Four of these hold a 2.5 inch drive in its tray, two from each side, so 800,000 are needed a year. Each stands on a stainless sheet and enters one of the drive's M3 side holes, which can be as narrow as 2.46 inside and 3 mm deep. Under two of them the sheet is 0.61 thick, under the other two 0.76; all have a 1.4 hole for the pin. Behind the thinner sheet there is a pocket only 0.5 deep and 3 across.

Plugging the drive in loads each pin sideways with 25 N, or 50 N if somebody forces it. On one side the pins swing in on an arc and may meet the hole off centre. They must never come loose. One part for all four places, please.

At 800,000 a year a cold-headed pin in C10C, nickel plated, is the cheap way, and this steel is soft enough to rivet.

The body is 2.2 thick, which leaves 0.26 of play in the narrowest thread, and 2.9 long, just short of the hole's depth. Its nose is rounded at 1 mm, so only a 0.2 wide tip is left to find the hole.

The blank's tail is 1.3 thick and 1.7 long. It drops into the 1.4 hole, and riveting swells it tight and spreads the rest into a head 2.1 across. Behind 0.61 sheet that head is 0.38 thick and fits the 0.5 pocket; behind 0.76 sheet the same tail leaves about 0.31.

With 25 N halfway along the pin, the neck sees 25 × 1.45 / 0.27 = 135 MPa if the shoulder's help is ignored. Forced to 50 N it sees twice that, so the riveted joint needs a test.

The model, in FreeCAD:

```python
"""Drive pin. Origin on the sheet's face, pointing into the drive's M3 side hole.

Riveting swells the tail into the sheet's hole and heads it behind; without a sheet it is the blank of all four pins."""

import math

import FreeCAD as App
import Part
from FreeCAD import Vector

T = 0.61
PIN_D, PIN_LENGTH, PIN_NOSE = 2.2, 2.9, 1
PIN_NECK = 1.3
PIN_TAIL = 1.7
PIN_POINT = 0.15
PIN_HEAD = 2.1
PIN_HOLE = 1.4

sheet = T

neck, head = (PIN_HOLE if sheet else PIN_NECK) / 2, PIN_HEAD / 2
if sheet:
    end = -sheet - (PIN_TAIL * PIN_NECK**2 - sheet * PIN_HOLE**2) / PIN_HEAD**2
    tail = [(neck, -sheet), (head, -sheet), (head, end), (0, end)]
else:
    tail = [(neck, PIN_POINT - PIN_TAIL), (neck - PIN_POINT, -PIN_TAIL), (0, -PIN_TAIL)]

flat = PIN_D / 2 - PIN_NOSE
bend = PIN_NOSE * math.sqrt(0.5)
nose = Part.Arc(
    Vector(flat, 0, PIN_LENGTH),
    Vector(flat + bend, 0, PIN_LENGTH - PIN_NOSE + bend),
    Vector(PIN_D / 2, 0, PIN_LENGTH - PIN_NOSE),
).toShape()

points = [(PIN_D / 2, PIN_LENGTH - PIN_NOSE), (PIN_D / 2, 0), (neck, 0)]
points += tail + [(0, PIN_LENGTH), (flat, PIN_LENGTH)]
outline = Part.makePolygon([Vector(x, 0, z) for x, z in points])

profile = Part.Face(Part.Wire([nose] + outline.Edges))
pin = profile.revolve(Vector(0, 0, 0), Vector(0, 0, 1), 360)

result = pin
Part.show(result)
```
